At the front of a 14 mm air cylinder, this part guides a 6 mm rod, keeps a lip seal in place and serves as the stop for the outward stroke. Measured rearward from the metal ledge that it rests on, its seat is 13 mm in diameter with a groove 13.7 mm across over the first 1.1 mm, and an 11.5 mm disc with 0.2 mm edge chamfers must be stopped at 2.3 mm with 1.1 kN; ahead of the ledge lies a 9 mm gland, 2.7 mm deep with a mouth coned out to 9.6 mm, that holds a seal 2 mm long, and ahead of the gland a 6.6 mm hole for the rod. It goes in from the rear through the cylinder, must stay put while the rod is in, and must come out for a seal change once the rod is drawn; no copper alloy or PTFE, 5 to 60 °C, 4,000 a year.

Acetal runs on a greased steel rod and is springy enough to snap in, so bearing, stop and fastening can be one turned part. It is 2.3 mm thick, with a 6.1 mm bore.

A barb 13.6 mm across springs into the groove. To pass the 13 mm seat the ring must lose 1.9 mm of girth, so I slit it 3.2 mm wide. Once the rod is through, the bore can close by only 0.1 mm and the barb cannot leave. With the rod drawn, a 6.5 mm drift from the front, too wide for the bore, pushes the bush out, helped by ramps on both sides of the barb.

An 8.6 mm spigot reaches 0.5 mm into the gland. It leaves the seal 0.2 mm of room and keeps its lips out of the coned mouth.

The stop load passes mainly where disc and ledge overlap, 9.6 to 11.1 mm across. Less the slit that is 22 mm², so 1.1 kN gives 50 MPa. That needs an endurance test.

The part in OpenSCAD (millimetres):

```openscad
// Rod bush.

$fn = 96;

eps = 0.01;

edge_break = 0.3;
rod_d = 6;
bush_seat_d = 13;
bush_d = bush_seat_d - 0.03;
bush_bore = rod_d + 0.1;
bush_l = 2.3;
bush_slit = 3.2;
barb_d = 13.6;
barb_nose_d = 12.8;
barb_ramp = 0.55;
barb_land = 0.2;
barb_l = 1.05;
spigot_d = 8.6;
spigot_l = 0.5;  // keeps the seal's lips ahead of the gland's lead-in

// [radius, z] of the bush's outside, from the spigot to the stop face; z = 0 bears on the body.
bush_profile = [
    [spigot_d / 2, -spigot_l],
    [spigot_d / 2, 0],
    [barb_nose_d / 2, 0],
    [barb_d / 2, barb_ramp],
    [barb_d / 2, barb_ramp + barb_land],
    [bush_d / 2, barb_l],
    [bush_d / 2, bush_l]
];

// [radius, z] of the bore, from its broken edge at the stop face down to the spigot.
bore_profile = [
    [bush_bore / 2 + edge_break, bush_l],
    [bush_bore / 2, bush_l - edge_break],
    [bush_bore / 2, -spigot_l]
];

module bush() {
    difference() {
        rotate_extrude()
            polygon(concat(bush_profile, bore_profile));

        // slit, on the +y side only
        translate([-bush_slit / 2, 0, -spigot_l - eps])
            cube([bush_slit, barb_d, spigot_l + bush_l + 2 * eps]);
    }
}

bush();
```
